A water cannon bolts to its supply pipe through two flat flanges with the 2 1/2 inch class 150 bolt circle, and the joint between them needs a seal. Both flanges are 178 mm across. Four M16 bolts stand on a 139.7 mm circle, in 18 mm holes. The bores are 54.7 mm in the steel flange and 54 mm in the aluminium one.

Water is at 10 bar, tested at 15, and the cannon's recoil rocks the joint with up to 700 N m. The height set aside for the squeezed seal is 1.6 mm. The joint is opened now and then for service, outdoors. We use 60 a year.

I use a full-face gasket. A ring inside the bolts would leave the flanges unsupported at the rim, and tightening or recoil would bow the aluminium one. With rubber out to 176 mm, the bolts press on a supported face.

EPDM suits water and weather. Squeezing 2 mm sheet to 1.6 mm would take 20%, and a full face can't give that much: rubber keeps its volume, so it would need 5,200 mm² more area, and the gaps at rim, bolts and bore hold only 1,100. The gasket seals under the bolts' pressure at a smaller squeeze, so 2 mm sheet would miss the 1.6 mm set aside by up to 0.4 mm. I use 1.5 mm sheet, which fits that height even unsqueezed; the flanges close on it, since nothing else stops them. It is simply cut from sheet.

The four holes are 16.4 mm, close round the bolts and not the 18 mm of the flanges, so the bolts centre the gasket. The bore is 60 mm, 2.65 mm back from the steel flange's edge all round. A bore of 56 mm would stand back only 0.65 mm, which is too little. The bolts can float 1 mm in the flanges and the gasket 0.2 mm on the bolts, and nothing centres them, so the rubber could hang 0.55 mm into the stream, where fast water would tear it; under pressure it bulges further. The 60 mm bore leaves 1.45 mm for the bulge with all the float taken up.

The model, in CadQuery:

```python
"""Flange gasket."""

import cadquery as cq

GASKET_T = 1.5  # fits the 1.6 set aside even unsqueezed
FLANGE_D = 178
FLANGE_CIRCLE = 139.7

gasket = (
    cq.Workplane("XY")
    .circle((FLANGE_D - 2) / 2)
    .circle(60 / 2)  # clear of the stream with all the bolts' float taken up
    .extrude(GASKET_T)
)
bolt_holes = (
    cq.Workplane("XY")
    .polarArray(FLANGE_CIRCLE / 2, 45, 360, 4)
    .circle(16.4 / 2)
    .extrude(GASKET_T)
)

result = gasket.cut(bolt_holes)
```
